A gantry's two side guideways each rest on three welded steel posts. Welding leaves the six post tops at slightly different heights and angles, yet the guideways must lie in one plane. This part goes between post and guideway.

- Below: a steel cap, 136 x 165 mm, with four 10 mm holes at ±48 across and ±55 along.
- Above: the guideway's flat aluminium base, 136 mm wide, with two slots 96 mm apart that hold M8 nuts. The screws come up from under the cap.
- Nominal gap between the two: 20 mm.
- Load: up to 1.7 kN down, with the bridge's load right at one side.
- Each place must be adjustable once, at assembly, and then stay put.
- 120 a year.

Flat shims would correct the height, but the tilt only in uneven stacks that leave gaps, and they can be lost when a guideway comes off. A solid pad that is skimmed to suit its own post corrects both and stays correct, provided that it goes back on that post the same way round. It comes loose with the guideway too, and its shape fits any post, turned or upside down. So once skimmed, each pad is marked on its outer edge with its post's number, upright.

6061 aluminium skims quickly. The pad is milled on both faces to 136 x 150 x 20 mm, as wide as the guideway, so it supports the metal on both sides of each slot. 1.7 kN over that face is less than 0.1 MPa, so strength decides nothing here. Skimming only takes metal off, so the common plane is set low enough that no gap is wider than 20 mm: the pads on the higher posts come down to suit the lowest.

Four 9 mm holes at ±48 and ±55 pass the M8 screws with room to line the guideway up. The pad is anodised.

The model, in build123d:

```python
"""Module pad. Each is skimmed to suit its post, which brings the six into one plane."""

from build123d import *

UP = (0, 0, 1)
RIGHT = (1, 0, 0)
BACK = (0, 1, 0)
BOTH = (-1, 1)
CLEAR = {3: 3.4, 4: 4.5, 5: 5.5, 6: 6.6, 8: 9, 10: 11}
PAD_Y = 150
PAD_T = 20
PAD_SCREW_Y = 55
MOD_W = 136
BASE_SLOT_Y = 48


def at(point=(0, 0, 0), way=UP, x=None):
    """The place whose z runs along way."""
    return Plane(origin=point, x_dir=x or (BACK if abs(way[0]) > 0.9 else RIGHT), z_dir=way).location


def level(spots, z):
    return [(x, y, z) for x, y in spots]


def square(along, side=None, x=0, y=0):
    return [(x + a * along / 2, y + b * (side or along) / 2) for a in BOTH for b in BOTH]


def slab(width, depth, radius, z0, z1, plane=Plane.XY, mode=Mode.ADD):
    with BuildSketch(plane.offset(z0)) as outline:
        RectangleRounded(width, depth, radius)
    extrude(outline.sketch, amount=z1 - z0, mode=mode)


def drill(points, way, d, depth):
    """Holes from the face that looks along way."""
    with Locations(*[at(p, way) for p in points]):
        Cylinder(d / 2, depth, align=(Align.CENTER, Align.CENTER, Align.MAX), mode=Mode.SUBTRACT)


with BuildPart() as pad:
    slab(MOD_W, PAD_Y, 3, 0, PAD_T)
    drill(level(square(2 * BASE_SLOT_Y, 2 * PAD_SCREW_Y), PAD_T), UP, CLEAR[8], PAD_T)

result = pad.part
```
